A robot's turning head needs a hard stop that ends its swing if the control fails. The stop sits under a lug at the front of the aluminium head and must meet a rib at the back of the fixed iron base.

Radii are from the turning axis, heights down from the lug's flat underside. The lug reaches radius 166 and is about 40 mm wide. The base drum has radius 146. The rib is 16 mm wide, runs from the drum to radius 165, and its top is 2 mm down.

The head must swing 170° each way untouched, and be stopped within 2° more. The drive can push with 1,390 N m and turn the head at 260° a second, when the outstretched, loaded arm carries about 820 J. After a crash, the stop should be replaceable without touching the head. 3,000 a year, in a dusty weld shop.

At the inner end of the contact, 1,390 N m becomes 1,390 / 0.15 = 9.3 kN. An aluminium lug would be bruised by that, so a separate block of C45 takes the blow.

Its width sets the angle. With 14 mm each side of centre, dog and rib touch at radius 149, at 180° − asin(14/149) − asin(8/149) = 171.5°. The block runs from radius 149 to 165, which clears the drum by 3 mm. It is 12 mm high, so it overlaps the rib by 10 mm.

Two M8 screws from below hold it, 14 mm apart. If friction failed, the drive's push would put 9,300 / (2 × 36.6) = 127 MPa of shear on them. It acts 7 mm inward of the screws, which adds as much again crosswise, so they would carry 127 × √2 = 180 MPa. Their heads end 0.5 mm inside the flanks, so the block strikes first.

This holds the drive's push, but not a head that arrives at full speed. Its 820 J would have to be taken up between 171.5° and 172°, in 1.3 mm, by a mean force of 820 / 0.0013 = 630 kN. Two M8 screws, even of class 12.9, shear at about 53 kN, so the block would be torn off and the head would swing on.

So the controller's designer is asked for a safety-rated speed limit, separate from the motion control, that cuts the drive and brakes the head so that it meets the block at 15° a second or less. From full speed, a brake as strong as the drive takes 820 / 1,390 = 0.59 rad, or 34°, for that, and a weaker one more. Until the brake grips, the head also runs on by 260 × 0.01 = 2.6° in every hundredth of a second. The limit has to act ahead of the block by both together. To be that slow at 170° is not enough, as over the last 1.5° the drive could add 1,390 × 0.026 = 36 J. At 15° a second the head brings 820 × (15 / 260)² = 2.7 J. Stopped in only 0.5 mm, with the drive still pushing, it peaks at 2 × (5.4 + 9.3) = 29 kN, or 42 kN with the crosswise share. Two screws of class 8.8 would shear at about 35 kN, so these are of class 12.9. The block is only as good as that speed limit, and the robot mustn't run without it.

It is a plain 16 × 28 × 12 mm block, milled from flat bar, drilled and painted.

CAD program (FreeCAD, mm):

```python
"""Stop dog. Z is the turning axis and x points forward; heights count up from the base's foot, and the lug's underside (SKIRT_BOTTOM) lies at z = 172."""

import FreeCAD as App
import Part
from FreeCAD import Vector

CLEARANCE = {8: 9}
S_STOP_R, S_DOG_HALF, S_DOG_DROP = 165, 14, 12  # a steel dog under the head's lug stops its swing at 171.5 degrees each way
SKIRT_R = 149
SKIRT_BOTTOM = 172

STOP_DOG_SCREWS = [Vector((SKIRT_R + S_STOP_R) / 2, side * S_DOG_HALF / 2, SKIRT_BOTTOM - S_DOG_DROP) for side in (-1, 1)]  # class 12.9, for a head that arrives at 15 degrees a second at most

part = Part.makeBox(S_STOP_R - SKIRT_R, 2 * S_DOG_HALF, S_DOG_DROP, Vector(SKIRT_R, -S_DOG_HALF, SKIRT_BOTTOM - S_DOG_DROP))
part = part.makeFillet(2, [e for e in part.Edges if e.BoundBox.ZLength > S_DOG_DROP / 2])

# Clearance holes
for p in STOP_DOG_SCREWS:
    part = part.cut(Part.makeCylinder(CLEARANCE[8] / 2, S_DOG_DROP + 2, p - Vector(0, 0, 1)))

result = part
Part.show(result)
```
